- Stiffens a shelf against the wall of a travelling column. Each of two shelves has a pair, 710 mm apart; 160 a year.
- Datum: the corner between shelf and wall. The shelf is 10 mm plate, 750 mm wide and 580 mm deep, and the wall is 10 mm plate.
- On one shelf stands a wire drum of 2.6 kN, 516 mm across, centred 300 mm from the wall. The nearer gusset takes 61% of it. This pair stands above the shelf, and the drum is lifted out to the front between them.
- The other shelf carries a 1.4 kN cabinet as wide as the shelf, so its pair hangs below.
- Indoors, with welding spatter and dust.

The same piece has to work as a tie above one shelf and as a strut below the other, so I make it a plain triangle of 10 mm S235, laser cut and welded along both legs.

The nearer gusset sees 2,600 × 0.61 × 0.3 = 476 N·m. Its 500 mm leg on the wall has a section modulus of 10 × 500²/6 = 417,000 mm³, which gives 1.1 MPa.

It reaches only 290 mm out, half the shelf's depth. The pair holds the shelf only along two lines 710 mm apart, so under the drum the plate also bends from the wall. Even with no help from the gussets it would see 2,600 × 300 N·mm over 750 × 10²/6 mm³, or 62 MPa, about a quarter of the yield of S235. A longer gusset would add nothing useful.

The tips are cut blunt, 25 mm wide at the top and 20 mm high in front, so the weld can run round them without burning off a point.

The part in CadQuery (millimetres):

```python
"""Shelf gusset."""

import cadquery as cq

WALL = 10
OUTLINE = [(0, 0), (0, 500), (-25, 500), (-290, 20), (-290, 0)]

result = cq.Workplane("XY").polyline(OUTLINE).close().extrude(WALL)
```
